A static seal is wanted between the rear shield of a servo motor and its cast cover.

- Both faces are flat. The cover's is the smaller: 72 across, with stepped corners that leave each side 48 wide.
- The shield's opening is 59 across, centred, with local bays out to 33 mm from the centre. Those towards ±X are 25 wide, those towards ±Y 28.
- Four counterbores for tie screws, 7.5 across, open in the shield's face at (±30.7, ±18.5). Water can creep in along these screws, so the gasket must also seal the counterbores off from the opening.
- A lip on the cover, 58.4 across, reaches into the opening and centres the cover.
- Four collars on the cover, 5.6 across, stand at (±18.5, ±30.4). They fix the closed gap at 1.5 mm.
- Between its screws the cover can bow by 0.2 mm, and the joint must still seal.
- It must withstand water jets, oil, and 100 °C for years.
- It is opened now and then for service.
- 20,000 a year.

The gap is 1.5 at the collars and up to 1.7 between them, so thickness is the main choice. A 2 mm sheet is squeezed by 25 % at the collars and still by 15 % where the cover bows. A 1.6 sheet would lose contact there.

FKM keeps its spring at 100 °C and withstands oil. A flat shape cut from sheet on a steel-rule die needs no mould.

The outline follows the cover, and the opening is a plain circle of 59. It clears the cover's lip by 0.3 all round. Between the shield's bays and the outer edge this leaves 3 mm of rubber on metal. The four holes are 5.6, so they slip over the collars and hold the gasket in place while the cover goes on. The narrowest strip of rubber beside a hole is 2.7. The seal itself is narrower where the shield's face is cut away: 2.25 between a counterbore and the nearest bay, and only 1.7 between a hole and the bay next to it. That spot lies beside a collar, where the squeeze is the full 25 %.

CAD program (CadQuery, mm):

```python
"""Cover gasket."""

import cadquery as cq

ARM = 24
ROOT_R, EDGE_R = 2, 1
COVER_SCREWS = [(a * 18.5, b * 30.4) for a, b in ((1, 1), (-1, 1), (-1, -1), (1, -1))]
ROOM_R = 29.5
COVER_GASKET_T = 2
GASKET_STOP_D = 5.6
COVER_HALF = 36


def body_outline(half, arm, thickness):
    """The square with stepped corners."""
    outline = (
        cq.Workplane("XY")
        .rect(2 * half, 2 * arm)
        .extrude(thickness)
        .union(cq.Workplane("XY").rect(2 * arm, 2 * half).extrude(thickness))
    )

    def reach(edge):
        return max(abs(edge.Center().x), abs(edge.Center().y))

    outline = outline.edges("|Z").filter(lambda e: reach(e) < half - EDGE_R).fillet(ROOT_R)
    return outline.edges("|Z").filter(lambda e: reach(e) > half - EDGE_R).fillet(EDGE_R)


gasket = (
    body_outline(COVER_HALF, ARM, COVER_GASKET_T)
    .cut(cq.Workplane("XY").circle(ROOM_R).extrude(COVER_GASKET_T))
    .cut(cq.Workplane("XY").pushPoints(COVER_SCREWS).circle(GASKET_STOP_D / 2).extrude(COVER_GASKET_T))
)

result = gasket
```
